A wire feeder and its leads, 10 kg at most, ride on a shelf above a welding robot's elbow, and this part carries the shelf. The origin is the middle of four M6 threads, 18 mm apart both ways and 14 mm deep, in a flat pad. The pad reaches 21 mm forward, 81 mm back, 19 mm outward and 46 mm inward; ahead of it a fixed round housing and a turning hub come within 2 and 6 mm of the pad's level. The shelf's underside is 89 mm up. The shelf is 6 mm thick, with a 5 mm bracket foot on top, and both are drilled over the four threads. The shelf has two more holes 69 mm forward, 9 mm to either side. The feeder's weight acts 98 mm forward, 54 mm inward and about 180 mm up, and the arm can tip it onto any side. Make 300 a year.

Tipped on its side, the feeder pulls with 98 N × 0.18 m = 17.6 N m at the pad. Over two pairs of screws only 18 mm apart that is 17.6 / (2 × 0.018) = 490 N each, easy for M6. So four long screws run through bracket, shelf and post into the pad, and clamp the whole stack at once. Their holes are 8 mm, because a drill wanders over 89 mm.

The weight hangs forward of the pad, so the post leans out. Its foot is 64 mm long and stops 2 mm short of the pad's front edge. From there the front slopes up, clear of the turning hub, to a top that reaches 93 mm forward. Two M6 threads there, 12 mm deep, take the shelf's front screws.

A straight profile 36 mm thick is milled from a 6061 block with little set-up, which suits 300 a year better than a casting pattern.

CAD program (FreeCAD, mm):

```python
"""Feeder post. X points outward, Y forward and Z up; the middle of the pad's four threads lies at (54, 31, 203)."""

import math
import FreeCAD as App
import Part
from FreeCAD import Vector

COARSE = {3: 0.5, 4: 0.7, 5: 0.8, 6: 1, 8: 1.25, 10: 1.5, 16: 2}
DRILL_POINT = 140


def pilot(d, depth):
    """Diameter and depth of the drill that goes before a tap."""
    pitch = COARSE[d]
    return round(d - pitch + 0.01, 1), depth + 3 * pitch


def corners(wide, high, centre=(0, 0)):
    return [(centre[0] + i * wide / 2, centre[1] + j * high / 2) for i, j in ((1, 1), (-1, 1), (-1, -1), (1, -1))]


PAD_Z = 203
SHELF_Z = 292
POST_X = (36, 72)
POST_HOLES = corners(18, 18, (54, 31))
POST_HOLE_D = 8
SHELF_TAPS = [(45, 100), (63, 100)]
SHELF_TAP_D = 6
SHELF_TAP_DEPTH = 12


def pad(points, start, end):
    """Extrudes a (y, z) polygon along X, between two levels; a third number rounds that corner."""
    wire = Part.makePolygon([Vector(start, p[0], p[1]) for p in points + points[:1]])
    solid = Part.Face(wire).extrude(Vector(end - start, 0, 0))
    for p in points:
        if len(p) > 2:
            middle = Vector((start + end) / 2, p[0], p[1])
            edges = [e for e in solid.Edges if e.CenterOfMass.distanceToPoint(middle) < 0.01]
            solid = solid.makeFillet(p[2], edges)
    return solid


def tapped(x, y, level, d, depth):
    """A tapped hole that goes down from level, with its pilot and drill point."""
    pilot_d, deep = pilot(d, depth)
    point = pilot_d / 2 / math.tan(math.radians(DRILL_POINT / 2))
    thread = Part.makeCylinder(d / 2, depth, Vector(x, y, level - depth))
    drill = Part.makeCylinder(pilot_d / 2, deep, Vector(x, y, level - deep))
    tip = Part.makeCone(0, pilot_d / 2, point, Vector(x, y, level - deep - point))
    return thread.multiFuse([drill, tip]).removeSplitter()


post_outline = [
    (-14, PAD_Z),
    (50, PAD_Z),
    (50, PAD_Z + 8, 10),
    (124, SHELF_Z - 24, 10),
    (124, SHELF_Z),
    (12, SHELF_Z),
    (-14, SHELF_Z - 20, 6),
]

post = pad(post_outline, *POST_X)
for x, y in POST_HOLES:
    post = post.cut(Part.makeCylinder(POST_HOLE_D / 2, SHELF_Z - PAD_Z + 2, Vector(x, y, PAD_Z - 1)))
for x, y in SHELF_TAPS:
    post = post.cut(tapped(x, y, SHELF_Z, SHELF_TAP_D, SHELF_TAP_DEPTH))

result = post.removeSplitter()
Part.show(result)
```
